Two resistance coils, one above the other, are joined in series by this part. It carries 55 A between their terminal plates. Datum: the axis of the column that holds the plates, and the underside of the lower plate; y points to the rear.

- The plates are 40 mm wide with their front edges at y = -68 mm. Their undersides are 94 mm apart, give or take 0.4 mm. The part is bolted against both undersides.
- M6 bolts at (-10, -38) and (10, -58) mm. Holes of 9 mm at (-10, -58) and (10, -38) must stay open.
- Insulators below the plates reach to y = -23 mm.
- In one place a live 6.35 mm rod crosses sideways, 67 mm above the datum and at most 52 mm in front of the axis. Keep 10 mm from it; this part is fitted from the front, after the rod.
- Front limit y = -85 mm.
- 8,000 a year.

A strip folded into a channel reaches both undersides, stays open at the sides for the crossing rod and needs no weld. I cut it by laser from 1.52 mm galvanised steel and fold two flanges.

It is 40 mm wide, like the plates, which gives 61 mm² and 0.9 A/mm². Thin sheet is a help here: the flanges can spring by the 0.4 mm that the plates may stray, so both joints close flat.

The height over the flanges is 95.5 mm, which is the 94 mm step plus one thickness, because both flanges lie under their plates. They are 44 mm deep. That puts the web's outer face at y = -72 mm, just in front of the plates' edges, and leaves 15 mm between web and rod. The flanges end at y = -28 mm, clear of the insulators. Holes are 6.6 mm for the bolts and 9 mm for the spares, away from the bends.

The part in FreeCAD (millimetres):

```python
"""Link. Joins two neighbouring coils; each flange is bolted under a terminal plate.

Drawn lying on its web: z points to the rear from the web's outer face (y = -72 in place), and y runs along the height from its middle.
"""

import FreeCAD as App
import Part
from FreeCAD import Vector

THIN = 1.52
CORNER = 2
STACK_PITCH = 94
PAD, HOLE_PITCH = 40, 20
BOLT_HOLE, SPARE_HOLE = 6.6, 9  # M6 bolts on one diagonal, spare holes on the other
PAD_Y = -48
LINK_Y = -72
LINK_H, LINK_DEPTH = STACK_PITCH + THIN, PAD_Y + PAD / 2 - LINK_Y
BOLT_HOLES = [(s * HOLE_PITCH / 2, -s * HOLE_PITCH / 2, BOLT_HOLE) for s in (-1, 1)]
PAD_HOLES = BOLT_HOLES + [(dx, -dy, SPARE_HOLE) for dx, dy, _ in BOLT_HOLES]
TOL = 1e-4


def rounded_block(length, width, height, z, r):
    """Block centred on x and y, standing on z, its two lower edges along x rounded."""
    block = Part.makeBox(length, width, height, Vector(-length / 2, -width / 2, z))
    edges = [e for e in block.Edges
             if abs(e.CenterOfMass.z - z) < TOL and abs(e.CenterOfMass.y) > width / 2 - TOL]
    return block.makeFillet(r, edges)


def channel(width, depth, t, length):
    """U section across x: the web's outer face on z = 0, the flanges up."""
    outer = rounded_block(length, width, depth, 0, 2 * t)
    inner = rounded_block(length + 2, width - 2 * t, depth, t, t)
    return outer.cut(inner)


def pad_holes(x, z, length, pattern=PAD_HOLES):
    """The holes of a bolted connection."""
    return [Part.makeCylinder(d / 2, length, Vector(x + dx, -length / 2, z + dz), Vector(0, 1, 0))
            for dx, dz, d in pattern]


link = channel(LINK_H, LINK_DEPTH, THIN, PAD)
corners = [e for e in link.Edges
           if e.CenterOfMass.z > LINK_DEPTH - TOL and abs(e.CenterOfMass.x) > PAD / 2 - TOL]
link = link.makeFillet(CORNER, corners)
link = link.cut(pad_holes(0, LINK_DEPTH - PAD / 2, 2 * LINK_H))

result = link
Part.show(result)
```
